An upright shaft carries the drive of a toy car down from its gearbox to a swivelling wheel unit, at 200 rpm and with up to 19 N·mm when the motor stalls. Heights are from the floor: a lower gear sits from 13.7 down to 9.15, and its blind 1.95 mm bore, open at the top, ends at 10.1; plain plastic bearings of 3.2 mm bore follow from 13.75 to 21 and from 21.5 to 27.4; an upper gear of 1.95 mm bore fills 27.7 to 32.8; and a 2.2 mm bearing ends at 35.2. Both gears must turn with the shaft and keep their heights without shims, and the upper one goes on after the shaft has been passed up through the 3.2 mm bearings, and before the 2.2 mm bearing is set over its end. Yearly need: 50,000.

The bearings and gears ask for two diameters, and the steps between them can do the locating. The middle is 3 mm thick from 13.7 to 27.7, and both ends are 2 mm. Each gear is pressed on until it meets a shoulder, so the 14 mm between the shoulders fixes both heights, and leaves 0.3 mm between the upper gear and its bearing.

The thick part runs in the 3.2 mm bores. The shaft goes up through them with the lower gear already on, as nothing above is thicker than 3 mm.

The lower end stops at 10.4, short of the blind bore's end, so the shoulder and not the tip takes the pressing force. The upper end stands out to 36.6, past its bearing. All ends are chamfered by 0.3 mm.

Strength is no issue: 19 N·mm gives 12 MPa of shear in 2 mm. At this volume the shaft is cold headed from 3 mm wire of C10C, with its ends extruded down, then knurled under the gears and nickel plated.

CAD program (CadQuery, mm):

```python
"""Drive shaft. The crown gear and the worm wheel are pressed over knurls up to its shoulders."""

import cadquery as cq

ROD_D = 2.0
ROD_LEAD_IN = 0.3
JOURNAL_D = 3
CHASSIS_TOP = 21.5
MODULE = 0.5
CROWN_TOP = 2.2
CROWN_PIN_L = 3.3
PINION_TEETH = 14
MOTOR_FLATS = 15
WALL = 1.1
FLOOR_T = 1.2
DECK_Z = 13.4
MOTOR_Z = FLOOR_T + MOTOR_FLATS / 2
SHAFT_BOSS_Z = 5.9
END_PLAY, DECK_GAP = 0.3, 1  # under the worm wheel's hub, set by the shaft's shoulders, and over it
WORM_WHEEL_HUB = (SHAFT_BOSS_Z + END_PLAY - MOTOR_Z, DECK_Z - WALL - DECK_GAP - MOTOR_Z)
TYRE_D = 16
AXLE_Z = TYRE_D / 2
CROWN_Z = AXLE_Z + MODULE * PINION_TEETH / 2
SHAFT_ENDS = (CROWN_Z + CROWN_TOP - CROWN_PIN_L, CHASSIS_TOP + DECK_Z + 1.7)
SHAFT_JOURNAL = (CROWN_Z + CROWN_TOP, CHASSIS_TOP + MOTOR_Z + WORM_WHEEL_HUB[0])  # between the crown and the worm wheel


def rod_profile(start, end, journal=()):
    """Chamfered at both ends; between the two heights of journal it is thicker."""
    r = ROD_D / 2
    thick = [(r, journal[0]), *[(JOURNAL_D / 2, z) for z in journal], (r, journal[1])] if journal else []
    return ((0, start), (r - ROD_LEAD_IN, start), (r, start + ROD_LEAD_IN), *thick, (r, end - ROD_LEAD_IN), (r - ROD_LEAD_IN, end), (0, end))


def rod(start, end, journal=()):
    return (
        cq.Workplane("XZ")
        .polyline(rod_profile(start, end, journal))
        .close()
        .revolve(360, (0, 0, 0), (0, 1, 0))
    )


result = rod(*SHAFT_ENDS, SHAFT_JOURNAL)
```
